Six thin sensor leads, 0.75 mm over the insulation and 1.27 mm apart in a row, leave a motor cover upward through a window and need guarding from its metal edge. The window is 8.4 mm wide. This part fills the front 1.7 mm of its depth along the motor's axis, and another bush fills the rest behind it. Measured from that axis, the cover's inside is at 29.0 mm radius and its outside at 32.3 mm; nothing limits the room above. The leads are already soldered at their inner ends and have plugs to come, so the part must go on from the side. A resin block inside takes any tug. Indoors, to IP40, which keeps out wires and grains of 1 mm and more, but not dust; 2,000 a year.

It must seal round soft leads, bend to go in and then stay put, so it is moulded in TPE, with the holes cored.

Each hole is 0.65 mm, so it grips the 0.75 mm lead. A slit 0.4 mm wide opens every hole to the rear face, where the other bush will lie. The leads are pressed in through the slits from the side, and the other bush covers them in the window.

The neck fills the 8.4 mm window. Outside, a head 10 mm wide stands about 1.4 mm above the cover and stops the bush from going through. Inside, a barb on each side sticks out 0.6 mm and catches on the cover's bore. The barbs taper over 1.2 mm, so a push from outside squeezes them through the window. No screw or glue is needed, since the resin block takes the pull.

The part in FreeCAD (millimetres):

```python
"""Sensor lead bush."""

import math
import FreeCAD as App
import Part
from FreeCAD import Vector

SEAM_AT = 20.5
PLATE_T = 8
COVER_AT = SEAM_AT + PLATE_T
COVER_L, COVER_D, COVER_FLOOR, COVER_DRAFT = 18.8, 65.2, 2, 1.2
CAST_BORE = 59.3
CORE_DRAFT = 2.5
CHANNEL_END = 28.6
OUTLET_AT, OUTLET_W, OUTLET_TOP = 42, 10, 33.7
SENSOR_BUSH_T = 1.7
WINDOW_W, BARB, BARB_H = 8.4, 0.6, 1.2
SENSOR_PITCH = 1.27
SENSOR_COLOURS = ("#9a6232", "#b4b82e", "#b02438", "#6c7478", "#3838b8", "#c8c8c8")
SENSOR_GRIP_D = 0.65
SLIT_W = 0.4


def row_of(count, pitch):
    """From left to right, seen from the front."""
    return [((count - 1) / 2 - k) * pitch for k in range(count)]


SENSOR_XS = row_of(len(SENSOR_COLOURS), SENSOR_PITCH)


def cover_diameter(z):
    return COVER_D - 2 * z * math.tan(math.radians(COVER_DRAFT))


def core_diameter(z):
    return CAST_BORE - 2 * z * math.tan(math.radians(CORE_DRAFT))


def slit_hole(x, z, hole, top):
    """A lead's hole along y, with its slit up to top."""
    r, w = hole / 2, SLIT_W / 2
    shoulder = z + math.sqrt(r ** 2 - w ** 2)
    right, left = Vector(x + w, 0, shoulder), Vector(x - w, 0, shoulder)
    arc = Part.Arc(right, Vector(x, 0, z - r), left).toShape()
    slit = Part.makePolygon([left, Vector(x - w, 0, top), Vector(x + w, 0, top), right])
    return Part.Face(Part.Wire([arc] + slit.Edges)).extrude(Vector(0, OUTLET_TOP, 0))


start = 0
thickness = SENSOR_BUSH_T
xs = SENSOR_XS
hole = SENSOR_GRIP_D

front, neck = OUTLET_AT + start - COVER_AT, WINDOW_W / 2
if front + thickness < COVER_L - COVER_FLOOR:  # this bush's barbs catch on the cover's bore; the other branch is for the bush behind it
    root, tip = (math.sqrt(core_diameter(front + thickness) ** 2 / 4 - x ** 2) for x in (neck, neck + BARB))
else:
    root = tip = CHANNEL_END - (start + thickness) * math.tan(math.radians(CORE_DRAFT))
side = [(neck, OUTLET_TOP), (neck, root), (neck + BARB, tip), (neck, tip - BARB_H)]

head = Part.makeBox(OUTLET_W, OUTLET_W, thickness, Vector(-OUTLET_W / 2, OUTLET_TOP - OUTLET_W, 0))
head = head.cut(Part.makeCylinder(cover_diameter(front) / 2, thickness))

points = [Vector(-x, y, 0) for x, y in side] + [Vector(x, y, 0) for x, y in side[::-1]]
plug = Part.Face(Part.makePolygon(points + points[:1])).extrude(Vector(0, 0, thickness))

bush = head.fuse(plug).removeSplitter()
bush = bush.cut([slit_hole(x, thickness / 2, hole, thickness * 1.5) for x in xs])

result = bush
Part.show(result)
```
